- Grip at the tail of an outdoor robot of up to 15 kg, carried by one person. Design load: 300 N at mid-grip, the weight doubled for jerks. It pulls upward as the tail leaves the ground, then rearward, as the robot hangs nose down from this grip.
- Datum: x from the centre plane, y rearward from the front pair of screw holes, z up from two flat seats that face down under the body's tail posts.
- Seats: pilot holes for 3.9 mm thread-forming screws at (±102, 0) and (±102, 12).
- The posts' inner faces are 182 mm apart where the grip passes.
- The body's rear wall stands at y = -28. Fingers must fit between it and the grip.
- A switch head 18 mm across sits at (-120, 1) under the right seat and must stay free.
- Rain, mud, 0 to 55 °C.
- 6,000 a year.

The grip must carry 300 N between two posts and leave room for a hand. I put an 18 mm wide bar at y = 5 to 23, which leaves 33 mm for the fingers. Its middle dips 11 mm below its ends.

Two 3 mm ears reach under the seats. The first lift presses them against the posts. Once the robot hangs nose down, the pull runs rearward along the seats and the screws carry it in shear. Even if one screw at each end takes it all, 150 N on 3.9 × 3 mm of ear is 13 MPa, which the ear bears. The ears end at x = ±110, 1 mm short of the switch head.

Lifting bends the ears just where their upper faces meet the bar's ends. At the seats the posts' edges stand up to 4 mm from the bar: 150 N × 4 mm over 15 × 3² / 6 = 22.5 mm³ is 27 MPa, and a sharp corner doubles that or worse. So these corners have a radius of 1.5 mm, half the ear's thickness, which keeps the rise to about a half: 27 × 1.5 is about 40 MPa, still under the short-term strength of PP-GF30. The radius ends at x = ±90.2, 0.8 mm short of the posts' inner faces, so the ears still lie flat on the seats.

The bar is moulded in PP-GF30, which takes up hardly any water. It is a channel with 3 mm walls, open below so that the mould can core it. At mid-span it is 20 mm deep: 300 × 182 / 4 = 13,650 N mm, over about 500 mm³, gives 27 MPa, well under the material's short-term strength. Pulled rearward, it spans the 204 mm between the screws: 300 × 204 / 4 = 15,300 N mm, over about 740 mm³ that way, gives 21 MPa. Ten cross ribs, 10 mm apart, run down to the open side, so the fingers don't rest on two thin edges alone.

The part in FreeCAD (millimetres):

```python
"""Handle. A bar across the tail, hollow from below, that dips in its middle. The brief's datum lies at (0, 61, 102) here; the axes point the same ways."""

import math
import FreeCAD as App
import Part
from FreeCAD import Vector

WALL = 3
SIDES = (1, -1)
CLEAR_4 = 4.3
CORNER_R, ROOT_R = 1.5, 0.75  # inside corners of the mouldings: between walls, and at the roots of ribs and bosses
PILLAR_Z = 102
HANDLE_TOP, HANDLE_BELLY = (124, 113), 93
HANDLE_Y, HANDLE_SCREWS = (66, 84), [(s * 102, y) for y in (61, 73) for s in SIDES]
MIDDLE_Y = sum(HANDLE_Y) / 2


def mirrored(half):
    return [*half, *[(-x, *rest) for x, *rest in half[::-1]]]


def rect(w, h, r, x=0, y=0):
    return [(x + a * w / 2, y + b * h / 2, r) for a, b in ((1, -1), (1, 1), (-1, 1), (-1, -1))]


def outline(corners, grow=0, z=0):
    """A closed outline through counterclockwise corners (x, y, radius), moved outward by grow."""
    points, ends = [Vector(x, y, z) for x, y, _ in corners], []
    for k, p in enumerate(points):
        a = (p - points[k - 1]).normalize()
        b = (points[(k + 1) % len(points)] - p).normalize()
        turn = math.atan2(a.cross(b).z, a.dot(b))
        p = p + Vector(a.y + b.y, -a.x - b.x, 0) * (grow / (1 + a.dot(b)))
        r = corners[k][2]
        if r:
            r += grow * math.copysign(1, turn)
            back = r * math.tan(abs(turn) / 2)
            middle = p + (b - a).normalize() * (r / math.cos(turn / 2) - r)
            ends.append((p - a * back, middle, p + b * back))
        else:
            ends.append((p,))
    edges = []
    for k, end in enumerate(ends):
        if len(end) > 1:
            edges.append(Part.Arc(*end).toShape())
        edges.append(Part.LineSegment(end[-1], ends[(k + 1) % len(ends)][0]).toShape())
    return Part.Wire(edges)


def prism(corners, z0, z1, draft=0, grow=0):
    """The outline at z0, drawn to z1 and narrowing by the draft."""
    if not draft:
        return Part.Face(outline(corners, grow, z0)).extrude(Vector(0, 0, z1 - z0))
    levels = sorted([(z0, grow), (z1, grow - abs(z1 - z0) * math.tan(math.radians(draft)))])
    return Part.makeLoft([outline(corners, g, z) for z, g in levels], True, True)


def ahead(corners, y0, y1):
    """A front outline (x, z, radius), drawn from y0 to y1."""
    return prism(corners, -y0, -y1).rotated(Vector(0, 0, 0), Vector(1, 0, 0), 90)


def under_handle():
    return ahead(mirrored([(160, 40, 0), (160, PILLAR_Z - WALL, 0), (80, PILLAR_Z - WALL, 10), (54, HANDLE_BELLY, 18)]), 20, 130)


def handle_form(inset):
    ends, middle = (z - inset for z in HANDLE_TOP)
    back = [(95, 80, 0), (95, ends, 0), (80, ends, 10), (54, middle, 18)]
    bar = rect(178, HANDLE_Y[1] - HANDLE_Y[0], 4 + 0.6 * inset, 0, MIDDLE_Y)
    return ahead(mirrored(back), 50, 100).common(prism(bar, HANDLE_BELLY - 1, HANDLE_TOP[0] + 2, 1.5, -inset))


def ear(side):
    """The ear under one seat. Lifting bends it at the bar's end, so it runs up the bar in a radius, which ends short of the post."""
    bar = rect(178, HANDLE_Y[1] - HANDLE_Y[0], 4, 0, MIDDLE_Y)
    root = prism(bar, PILLAR_Z - WALL, PILLAR_Z, grow=30)
    root = root.fuse(prism(bar, HANDLE_BELLY - 1, PILLAR_Z + WALL, 1.5, -0.02)).removeSplitter()  # a hair inside the bar, so that the two fuse cleanly
    foot = [e for e in root.Edges
            if abs(e.CenterOfMass.z - PILLAR_Z) < 0.01
            and abs(e.CenterOfMass.x) < 90 and abs(e.CenterOfMass.y - MIDDLE_Y) < 10]
    root = root.makeFillet(CORNER_R, foot)  # all round the bar, then cut to the ear
    return root.common(prism(rect(26, 26, 5, side * 97, 68), PILLAR_Z - WALL, PILLAR_Z + 2 * WALL))


# the hollow, with its rim rounded and the ribs left standing in it
room = handle_form(WALL)
rim = [e for e in room.Edges
       if e.BoundBox.ZMin > PILLAR_Z
       and (abs(e.CenterOfMass.x) > 84 or abs(e.CenterOfMass.y - MIDDLE_Y) > 1)]
room = room.makeFillet(CORNER_R, rim)
ribs = [prism(rect(2.2, HANDLE_Y[1] - HANDLE_Y[0] - 3, 0, x, MIDDLE_Y), HANDLE_TOP[1] - 1.5, HANDLE_BELLY, 0.6)
        for x in range(-45, 46, 10)]
room = room.cut(ribs)
rib_roots = [e for e in room.Edges
             if e.CenterOfMass.z > HANDLE_BELLY + 1
             and abs(e.CenterOfMass.x) < 47 and e.BoundBox.XLength < 1]
room = room.makeFillet(ROOT_R, rib_roots)

handle = handle_form(0).fuse([ear(s) for s in SIDES]).removeSplitter()
handle = handle.cut(room).cut(under_handle())
handle = handle.cut([Part.makeCylinder(CLEAR_4 / 2, WALL, Vector(x, y, PILLAR_Z - WALL)) for x, y in HANDLE_SCREWS])

result = handle.removeSplitter()
Part.show(result)
```
